Along each side of a robot's steel deck something must hold the plastic body shell, which has to come off for service. Two blocks bonded inside the shell stand on the deck and lie against this part's upright face. Take that face and the deck's top as datum: the blocks' M5 screws arrive level, 30 mm up and 90 mm to either side of the middle, with 10 mm of thread beyond the face. The deck has two M5 threads, 7.5 mm behind the face and 60 mm either side of the middle, 15 mm deep. Someone may lean on the shell with 200 N. The place is dry, and 80 are needed a year.

A plain bar is enough: 15 thick, 220 long and 40 high, sawn from flat aluminium, then drilled and tapped in a jig. Its length takes in the screws at ±90 with 20 mm to spare at each end, and its height leaves 10 mm above them.

The M5 threads for the shell run right through the 15 mm, so the screws get their full 10 mm, two diameters, and the tap has a free exit. The two holes down to the deck are plain 5.5 mm and stand between the threads, so they don't meet.

Leaning with 200 N at 30 mm height gives 6 N m. The bar tips over an edge 7.5 mm from its screws, so they share 800 N, or 400 N each. That is little for an M5, and no wider foot is needed.

CAD program (CadQuery, mm):

```python
"""Shell anchor. It stands on the deck, and two of the shell's rests lie against its face at x = 0."""

import cadquery as cq

REST_Y = 90
REST_SCREW_Z = 30
ANCHOR, ANCHOR_HOLE_Y = (15, 220, 40), 60  # the bar on the deck that takes those screws
CLEAR = {2.5: 2.9, 3: 3.4, 4: 4.5, 5: 5.5, 6: 6.6, 8: 9, 10: 11}

ANCHOR_SCREWS = [(-ANCHOR[0] / 2, y) for y in (ANCHOR_HOLE_Y, -ANCHOR_HOLE_Y)]

bar = (
    cq.Workplane("XY")
    .box(*ANCHOR, centered=(False, True, False))
    .translate((-ANCHOR[0], 0, 0))
    .faces(">Z")
    .workplane(origin=(0, 0, 0))
    .pushPoints(ANCHOR_SCREWS)
    .hole(CLEAR[5])
    .faces(">X")
    .workplane(origin=(0, 0, 0))
    .pushPoints([(y, REST_SCREW_Z) for y in (REST_Y, -REST_Y)])
    .hole(5)
)

result = bar
```
